- Shuts the mouth of a stator slot so that no wire can reach the iron or the rotor. Radii are from the motor axis.
- Slot: 4.6 mm wide at radius 34.6 mm, each side opening outward at 7.5 degrees. Its mouth, 2.2 mm wide, leads in to the bore.
- The slot's sides are already lined, 0.25 mm thick, from radius 35.1 mm outward.
- The core is 60 mm long. Insulation must stand 2 mm out at each end.
- 230 V a phase, winding up to 155 °C, varnished in place.
- It is drawn in lengthwise together with the coil.
- 480,000 a year.

A flat strip would close the mouth but leave a bare gap at each edge, because the lining starts 0.5 mm further out. So the wedge is a channel: a web 4.1 mm wide across the mouth and two legs that reach radius 37.6 mm. They lap 2.5 mm inside the lining, and a wire would have to creep round that lap to find iron.

Aramid paper laminated with polyester film, 0.25 mm thick in all, stands the heat, folds without cracking and takes varnish. It uses little of the room meant for copper. The legs follow the slot's 7.5 degree sides, so they lie flat against the lining.

The length is 64 mm, which gives the 2 mm at each end. At 480,000 a year a steel-rule die cuts plain strips from sheet, and the legs are folded up over a mandrel.

The part in OpenSCAD (millimetres):

```openscad
// Slot wedge. A channel that shuts the slot; its legs lap inside those of the liner.

$fn = 96;

CORE_L = 60;
SLOTS = 24;
SLOT_R = 34.6;
SLOT_W = 4.6;
SLOT_SIDE = 8.3;
SLOT_FLARE = 180 / SLOTS;
FILM = 0.25;
CUFF = 2;
WEDGE_LEG = 3;
WEDGE_W = SLOT_W - 2 * FILM / cos(SLOT_FLARE);

// The flared sides of a slot between parallel teeth, from radius r outward
module flare(r, width, side, angle) {
    x = r + side * cos(angle);
    y = width / 2 + side * sin(angle);
    polygon([[r, -width / 2], [x, -y], [x, y], [r, width / 2]]);
}

// The wedge's outline, moved in by inset, with its corners rounded about the same centres
module outline(inset = 0) {
    offset(r = 2 * FILM - inset)
        offset(delta = -2 * FILM)
            flare(SLOT_R, WEDGE_W, SLOT_SIDE, SLOT_FLARE);
}

linear_extrude(CORE_L + 2 * CUFF)
    intersection() {
        difference() {
            outline();
            outline(FILM);
        }
        translate([0, -5])
            square([SLOT_R + WEDGE_LEG, 10]);
    }
```
